Behind the spiral spring of a hanging balancer, a lid must close the spring's case and centre it in the rope drum. Depths are measured into the drum from its front face.
- Drum: a bore of 155.3 mm, 14.5 mm deep, with a 2 mm chamfer at its mouth and round its bottom. The case must sit central within 0.2 mm. Behind the case's four 3.1 mm holes the drum's front is hollow, 4 mm deep at radius 85, with room for rivet heads.
- Spring: its rear edge lies at depth 12.5, and its innermost coil has a radius of 15 mm. When the hub is pushed in from the front, it drags the coils backward.
- Hub: its neck, 25 mm across, passes through the lid.
- Case: a flange 192 mm across that faces the drum. It has six 6.6 mm holes at radius 88, at 25, 85, 145, 205, 310 and 335°, and four 3.1 mm holes at radius 85, at 45, 120, 190 and 297°.
- Nothing is welded to the lid.
- Grease inside, damp air outside.
- 4,000 a year.

The spring is deeper than its case, so the lid is a dish that reaches 14 mm into the drum. Only 2 mm lie between the spring's edge and the bore's bottom. Sheet of 1 mm leaves 0.5 mm free on each side.

The dish is 155 mm across. In the 155.3 mm bore it has 0.15 mm of play all round and so centres the whole case. The bolts can't do that, as their holes have 0.3 mm. The outer bend at the bottom has a radius of 3.5 mm and clears the bore's chamfer.

The middle hole is 26 mm. The hub's 25 mm neck passes, but the innermost coil, at radius 15, still bears on the lid when the hub is pushed in.

The flange repeats the case's holes. Four rivets shut the cartridge, and the six bolts clamp both flanges to the drum.

I press it from galvanised DX51D. As nothing is welded on, the zinc of the sheet can stay, and no plating is needed afterwards. The holes are pierced after drawing, so that they keep their places.

CAD program (FreeCAD, mm):

```python
"""Case lid. A dish, riveted to the case: the spring stays shut in, and the hub can't drag its coils out.

z points into the drum, whose front face lies at z = 36.
"""

import math
import FreeCAD as App
import Part
from FreeCAD import Vector

BOLT_HOLE = 6.6
ROPE_TURNS = 16 / 3
DRUM_TURN = (180 - 360 * ROPE_TURNS) % 360
DRUM_R = 96
DRUM_FRONT = 36
CASE_BOLT_R, CASE_BOLTS = 88, (25, 85, 145, 250, 275, 325)  # angles on the drum; DRUM_TURN added, they are the case's
CASE_R = 76
CASE_T = 1.5
LID_T, LID_REAR, LID_BEND, LID_HOLE = 1, 50, 2.5, 26
LID_RIVET_D, LID_RIVET_R, LID_RIVETS = 3, 85, (45, 120, 190, 297)
CASE_REAR, CASE_OUT = DRUM_FRONT - LID_T, CASE_R + CASE_T


def polar(r, angle):
    return r * math.cos(math.radians(angle)), r * math.sin(math.radians(angle))


def outline(corners):
    """A face through corners (x, z) or (x, z, radius). Rounded corners are square, and the last corner is sharp."""
    points = [Vector(c[0], 0, c[1]) for c in corners]
    edges = []
    last = points[-1]
    for i, corner in enumerate(corners):
        point = points[i]
        if len(corner) == 3:
            r = corner[2]
            back = (points[i - 1] - point).normalize()
            ahead = (points[(i + 1) % len(points)] - point).normalize()
            start, end = point + back * r, point + ahead * r
            centre = point + (back + ahead) * r
            middle = centre - (back + ahead).normalize() * r
            edges.append(Part.makeLine(last, start))
            edges.append(Part.Arc(start, middle, end).toShape())
            last = end
        else:
            edges.append(Part.makeLine(last, point))
            last = point
    return Part.Face(Part.Wire(edges))


def turned(profile):
    """A solid about z from corners (r, z) or (r, z, radius)."""
    return outline(profile).revolve(Vector(0, 0, 0), Vector(0, 0, 1), 360)


def hole(d, x, y):
    """A cutter right through the lid."""
    return Part.makeCylinder(d / 2, LID_REAR - CASE_REAR + 2, Vector(x, y, CASE_REAR - 1))


LID_INSIDE = [(0, LID_REAR - LID_T), (CASE_OUT - LID_T, LID_REAR - LID_T, LID_BEND), (CASE_OUT - LID_T, CASE_REAR, LID_BEND + LID_T)]
LID_OUTSIDE = [(CASE_OUT, DRUM_FRONT, LID_BEND), (CASE_OUT, LID_REAR, LID_BEND + LID_T), (0, LID_REAR)]
FLANGE_HOLES = [*[(BOLT_HOLE, polar(CASE_BOLT_R, a + DRUM_TURN)) for a in CASE_BOLTS], *[(LID_RIVET_D + 0.1, polar(LID_RIVET_R, a)) for a in LID_RIVETS]]

lid = turned([*LID_INSIDE, (DRUM_R, CASE_REAR), (DRUM_R, DRUM_FRONT), *LID_OUTSIDE])
lid = lid.cut(hole(LID_HOLE, 0, 0))
for d, at in FLANGE_HOLES:
    lid = lid.cut(hole(d, *at))

result = lid
Part.show(result)
```
